Design the upper plate of an air gripper's frame, 500 a year, which ties three legs together, plugs into a wrist adapter and carries a hand-set stop for the lifting spider below. Measured from the centre of its underside, the legs stand at 90, 210 and 330 degrees with heads 7 mm wide, from 17 to 24 mm radius, whose tops lie 2.7 mm above the underside, each with an M4 thread at 20 mm radius; the adapter rests on top with a 24 mm bore 11 mm long, beyond which the wrist leaves 3 mm free, a 6 mm dowel at 25 mm radius and 0 degrees, and three M4 cone-point screws at 75, 180 and 285 degrees, 4 mm above its lower face. The spider rises to 3.7 mm below the underside, pushes with up to 120 N and carries two screw heads, 5.5 mm across and 3 mm high, 14 mm apart about the axis; its stop must adjust over 12.8 mm and lock from the side, and at the front air tubes leave 28 mm from the axis.

A 60 mm disc, 6 mm thick, covers the leg heads and the dowel. I turn it from 6061-T6 with its pilot in one piece, at 23.95 mm for the 24 mm bore. Three conical seats in the pilot lie 0.3 mm below the adapter's screws, so tightening them draws the plate up.

Pockets 2.7 mm deep and 7.1 mm wide keep the leg heads from turning; the countersunk screws clamp them and set their radius. A flat 26.5 mm from the axis clears the tubes.

The stop is an M3 screw in the middle. Its 2 mm head rests on a 1.7 mm boss, which puts it exactly 3.7 mm down for the full stroke. A 5.5 mm hexagon still turns freely between the spider's screw heads. The thread is 9.7 mm long, and a 12 mm hollow in the pilot frees the screw above it. A cross hole from the rim, tapped only near the centre, takes the lock screw.

The model, in build123d:

```python
"""Top plate."""

import math
from build123d import *

ARMS = (90, 210, 330)  # rear, left and right finger
LEAD_IN = 0.3  # chamfer of bores, slots and seats
MOUTH = 0.2  # chamfer of tapped holes
PLAY, MILLED_PLAY = 0.05, 0.1  # of a turned spigot, and of a milled tongue, in its seat
M3 = 3
M4 = 4
TAP_DRILL = {M3: 2.5, M4: 3.3}
SINK_D = 8.96
STROKE = 15
ROD_OUT = 2.2  # stroke that is left to squeeze with when the fingers meet the fruit
CYL_LEN = 34
CYL_SEAT = 0.7  # depth of its seat in the lower plate
END_T = 6
END_GAP = 1.5  # over the body with the rod in
EYE_W = 7
SPIDER_T = 3
SPIDER_Z = CYL_LEN - CYL_SEAT + END_GAP + ROD_OUT + END_T  # the spider's underside; this, STOP_Z and TOP_Z count from the top of the frame's lower plate
LEG_TOP_R = 24
HEAD_W = 7
TOP_Z, TOP_D, TOP_T, TOP_FLAT = 62.5, 60, 6, 26.5
TOP_PILOT_H, TOP_HOLLOW_D, TOP_HOLLOW_DEEP = 9, 12, 7  # enters the adapter's bore
TOP_DOWEL_HOLE = 6.1  # takes the lower end of the wrist dowel
LEG_CIRCLE, LEG_HOLE = 40, 4.2
LEG_SEAT, LEG_SEAT_LEN, LEG_SEAT_CORNER = 2.7, 12, 2.2  # pockets that key the leg heads
STOP_D = M3
STOP_HEAD = 2
STOP_Z = SPIDER_Z + SPIDER_T + STROKE - ROD_OUT + STOP_HEAD  # set for the whole stroke
STOP_BOSS_D, STOP_BOSS_H = 6.5, TOP_Z - STOP_Z  # the head rests here, with the tip of the 20 mm long screw 1.7 mm short of the wrist
LOCK_ANGLE, LOCK_WAY, LOCK_THREAD_R = 55, 3.6, 10  # its lock screw is reached from the rim
LOCK_OVERRUN = 1.2  # its tap drill runs on past the axis, so that the tap clears the stop's hole
ADAPTER_T = 8
DISC_EDGE = 0.5
WRIST_CIRCLE = 50
DOWEL_ANGLE = 0
ADAPTER_BORE = 24
TOOL_ANGLES = (75, 180, 285)  # between the wrist screws
CONE_SEAT_D, CONE_SEAT_DROP, CONE_DRILL, CONE_DRILL_DEEP = 5, 0.3, 2, 3  # 90 degrees, lower than the screws
TOP_PILOT_D = ADAPTER_BORE - PLAY
LOW = (Align.CENTER, Align.CENTER, Align.MIN)
HIGH = (Align.CENTER, Align.CENTER, Align.MAX)


def polar(radius, angle):
    return radius * math.cos(math.radians(angle)), radius * math.sin(math.radians(angle))


LEG_HOLES = [polar(LEG_CIRCLE / 2, a) for a in ARMS]
DOWEL_AT = polar(WRIST_CIRCLE / 2, DOWEL_ANGLE)


def rims(part, diameter):
    """The round edges of that diameter."""
    return part.edges().filter_by(GeomType.CIRCLE).filter_by(lambda e: e.is_closed and abs(2 * e.radius - diameter) < 1e-4)


def radial(angle, radius, height):
    """A place whose z points outward from the tool's axis."""
    return Rot(0, 0, angle) * Location((radius, 0, height), (0, 90, 0))


def cone_seats():
    """The mouths of the seats in the pilot for the adapter's cone-point screws."""
    return [radial(angle, TOP_PILOT_D / 2, TOP_T + ADAPTER_T / 2 - CONE_SEAT_DROP) for angle in TOOL_ANGLES]


def leg_seats():
    with BuildSketch() as seats:
        with PolarLocations(LEG_TOP_R - HEAD_W / 2, len(ARMS), ARMS[0]):
            RectangleRounded(LEG_SEAT_LEN, EYE_W + MILLED_PLAY, LEG_SEAT_CORNER)
    return seats.sketch


def lock_way(radius):
    """A place on the axis of the top plate's lock screw; z points outward."""
    return radial(LOCK_ANGLE, radius, TOP_T / 2)


with BuildPart() as plate:
    Cylinder(TOP_D / 2, TOP_T, align=LOW)
    Cylinder(TOP_PILOT_D / 2, TOP_T + TOP_PILOT_H, align=LOW)
    chamfer(plate.faces().sort_by(Axis.Z)[-1].edges() + rims(plate, TOP_D), DISC_EDGE)
    with Locations((0, -TOP_FLAT)):
        Box(TOP_D, TOP_D, 2 * TOP_T, align=(Align.CENTER, Align.MAX, Align.CENTER), mode=Mode.SUBTRACT)
    extrude(leg_seats(), amount=LEG_SEAT, mode=Mode.SUBTRACT)
    chamfer([e for wire in plate.faces().sort_by(Axis.Z)[0].inner_wires() if len(wire.edges()) > 1 for e in wire.edges()], LEAD_IN)
    with Locations([(x, y, TOP_T) for x, y in LEG_HOLES]):
        CounterSinkHole(LEG_HOLE / 2, SINK_D / 2, counter_sink_angle=90)
    with Locations((*DOWEL_AT, TOP_T)):
        CounterSinkHole(TOP_DOWEL_HOLE / 2, TOP_DOWEL_HOLE / 2 + LEAD_IN, counter_sink_angle=90)
    Cylinder(STOP_BOSS_D / 2, STOP_BOSS_H, align=HIGH)
    with Locations(Plane.YX.offset(STOP_BOSS_H)):
        CounterSinkHole(STOP_D / 2, STOP_D / 2 + MOUTH, counter_sink_angle=90)
    with Locations((0, 0, TOP_T + TOP_PILOT_H)):
        Hole(TOP_HOLLOW_D / 2, TOP_HOLLOW_DEEP)
    with Locations(cone_seats()):
        Cylinder(CONE_DRILL / 2, CONE_DRILL_DEEP, align=HIGH, mode=Mode.SUBTRACT)
        Cone(0, CONE_SEAT_D / 2, CONE_SEAT_D / 2, align=HIGH, mode=Mode.SUBTRACT)
    with Locations(lock_way(TOP_D / 2)):
        CounterBoreHole(M3 / 2, LOCK_WAY / 2, TOP_D / 2 - LOCK_THREAD_R, TOP_D / 2)
        Hole(TAP_DRILL[M3] / 2, TOP_D / 2 + LOCK_OVERRUN)

result = plate.part
```
